A setter turns this plate 20 degrees clockwise to lock a gripper to a robot. Datum: the flat face it lies on and its axis, angles anticlockwise from above. It turns on a 25.94 mm journal under a 30.8 mm flange, 2.91 mm up. A 29.3 x 26.4 mm ring spring between plate and flange needs 0.86 mm of height unlocked. Three pins stand at 0, 117 and 243 degrees on 20 mm radius, with 5.5 mm necks and 7.45 mm heads below the plate, whose upper shoulders are 0.08 mm up. Locking must lift the plate onto them against 390 N. A 2.5 mm stop dowel stands at 79 degrees, radius 18.5 mm. A 2 mm radial latch pin at 20 degrees rests at radius 25 mm and drops to 22 mm when locked. Unlocked, 7.5 mm screw heads pass at 60, 180 and 300 degrees. The handle's 8 mm boss is at 190 degrees, radius 38.5 mm, and may see 250 N. Make 1,000 a year.

The pin heads slide on this plate under 130 N each, so it is stainless 420: laser cut, milled, hardened and ground. A thickness of 2.8 mm leaves 0.11 mm under the flange, for the 0.08 mm lift and 0.03 mm in reserve.

Each keyhole has an 8 mm entry and a 5.9 mm slot, so the head overlaps both edges. On the underside, a steep ramp catches a tool that is slightly short of its seat. A slope of 1 in 25 then lifts the plate, and a flat land holds it without driving it back.

The spring's seat is 29.8 mm wide and 0.75 mm deep. The latch notch, 3.4 mm wide and 3.3 mm deep, lies at 40 degrees and comes under the latch pin after the 20 degree turn. A curved slot around the stop dowel ends the travel both ways. The lever narrows to 10 mm, where 250 N gives 250 × 9.2 / 47 = 49 MPa.

The part in CadQuery (millimetres):

```python
"""Lock plate."""

from math import cos, degrees, radians, sin
import cadquery as cq

OUTER_D = 50
OUTER_R = OUTER_D / 2
EDGE = 0.3
BOLT_R = 20
PIN_ANGLES = (0, 117, 243)  # uneven, so that the halves mate one way only
MOUNT_ANGLES = (60, 180, 300)
HUB_D = 26
PLATE_T = 2.8
LOCK_TURN = 20
ENTRY_D, SLOT_W, SLOT_SWEEP = 8, 5.9, LOCK_TURN + 1
ACCESS_D = 8.5
RAMP, RAMP_W = ((-3, 0.5), (-1.2, 0.5), (0.3, 0.12), (3.3, 0)), 8.2
STOP_R, STOP_ANGLE, STOP_SLOT_W = 18.5, 79, 3
STOP_PIN_D = 2.5
STOP_PLAY = degrees((STOP_SLOT_W - STOP_PIN_D) / 2 / STOP_R)
STOP_SLOT_FROM, STOP_SLOT_SWEEP = STOP_ANGLE + STOP_PLAY, LOCK_TURN - 2 * STOP_PLAY
NOTCH_W, NOTCH_DEPTH, NOTCH_CORNER = 3.4, 3.3, 0.5
LEVER_ANGLE, LEVER_R, LEVER_BLEND = 190, 38.5, 6.5
LEVER_HOLE_D = 8.1
CLAMP_D = 29.3
CLAMP_SEAT_D, CLAMP_SEAT_DEPTH = CLAMP_D + 0.5, 0.75  # guide clearance of DIN 2093: the spring widens as it flattens
KNOB_D = 16.5
LATCH_ANGLE = 20


def polar(r, angle):
    return r * cos(radians(angle)), r * sin(radians(angle))


PINS = [polar(BOLT_R, a) for a in PIN_ANGLES]
RAMP_ANGLES = [a + LOCK_TURN / 2 for a in PIN_ANGLES]
MOUNTS = [polar(BOLT_R, a) for a in MOUNT_ANGLES]
KNOB_AT = polar(LEVER_R, LEVER_ANGLE)


def lock_plate_blank():
    """Ring and lever."""
    # Each blend touches both the ring and the lever's round end
    to_ring, to_end = OUTER_R + LEVER_BLEND, KNOB_D / 2 + LEVER_BLEND
    along = (to_ring ** 2 - to_end ** 2 + LEVER_R ** 2) / (2 * LEVER_R)
    across = (to_ring ** 2 - along ** 2) ** 0.5
    ring_x, ring_y = along * OUTER_R / to_ring, across * OUTER_R / to_ring
    end_x = LEVER_R + (along - LEVER_R) * KNOB_D / 2 / to_end
    end_y = across * KNOB_D / 2 / to_end
    return (
        cq.Workplane("XY")
        .moveTo(ring_x, ring_y)
        .threePointArc((-OUTER_R, 0), (ring_x, -ring_y))
        .threePointArc((along, LEVER_BLEND - across), (end_x, -end_y))
        .threePointArc((LEVER_R + KNOB_D / 2, 0), (end_x, end_y))
        .threePointArc((along, across - LEVER_BLEND), (ring_x, ring_y))
        .close()
        .extrude(PLATE_T)
        .edges("%CIRCLE")
        .chamfer(EDGE)
        .rotate((0, 0, 0), (0, 0, 1), LEVER_ANGLE)
    )


def arc_slot(r, start, sweep, width):
    """Round-ended slot along an arc about the origin, as deep as the plate."""
    end, middle = start + sweep, start + sweep / 2
    inner, outer = r - width / 2, r + width / 2

    def tip(angle, reach):
        (x, y), (dx, dy) = polar(r, angle), polar(reach, angle + 90)
        return x + dx, y + dy

    return (
        cq.Workplane("XY")
        .moveTo(*polar(inner, start))
        .threePointArc(polar(inner, middle), polar(inner, end))
        .threePointArc(tip(end, width / 2), polar(outer, end))
        .threePointArc(polar(outer, middle), polar(outer, start))
        .threePointArc(tip(start, -width / 2), polar(inner, start))
        .close()
        .extrude(PLATE_T)
    )


notch = (
    cq.Workplane("XY")
    .box(2 * NOTCH_DEPTH, NOTCH_W, PLATE_T, centered=(True, True, False))
    .edges("|Z")
    .fillet(NOTCH_CORNER)
    .translate((OUTER_R, 0, 0))
    .rotate((0, 0, 0), (0, 0, 1), LATCH_ANGLE + LOCK_TURN)
)

plate = (
    lock_plate_blank()
    .cut(notch)
    .pushPoints(MOUNTS)
    .circle(ACCESS_D / 2)
    .cutThruAll()
    .pushPoints(PINS)
    .circle(ENTRY_D / 2)
    .cutThruAll()
    .pushPoints([KNOB_AT])
    .circle(LEVER_HOLE_D / 2)
    .cutThruAll()
)
for angle in PIN_ANGLES:
    plate = plate.cut(arc_slot(BOLT_R, angle, SLOT_SWEEP, SLOT_W))
plate = plate.cut(arc_slot(STOP_R, STOP_SLOT_FROM, STOP_SLOT_SWEEP, STOP_SLOT_W))

# Seat of the clamp spring, and lead-in for the journal
seat_z = PLATE_T - CLAMP_SEAT_DEPTH
bore = (
    cq.Workplane("XZ")
    .polyline([
        (0, 0),
        (HUB_D / 2, 0),
        (HUB_D / 2, seat_z - EDGE),
        (HUB_D / 2 + EDGE, seat_z),
        (CLAMP_SEAT_D / 2, seat_z),
        (CLAMP_SEAT_D / 2, PLATE_T),
        (0, PLATE_T),
    ])
    .close()
    .revolve(360, (0, 0, 0), (0, 1, 0))
)
plate = plate.cut(bore)

# Draw-in ramps on the side that the pin heads bear on
for angle in RAMP_ANGLES:
    ramp = (
        cq.Workplane(cq.Plane(
            origin=(*polar(BOLT_R, angle), 0),
            xDir=(*polar(1, angle + 90), 0),
            normal=(*polar(1, angle), 0),
        ))
        .polyline([(RAMP[0][0], 0), *reversed(RAMP)])
        .close()
        .extrude(RAMP_W / 2, both=True)
    )
    plate = plate.cut(ramp)

result = plate
```
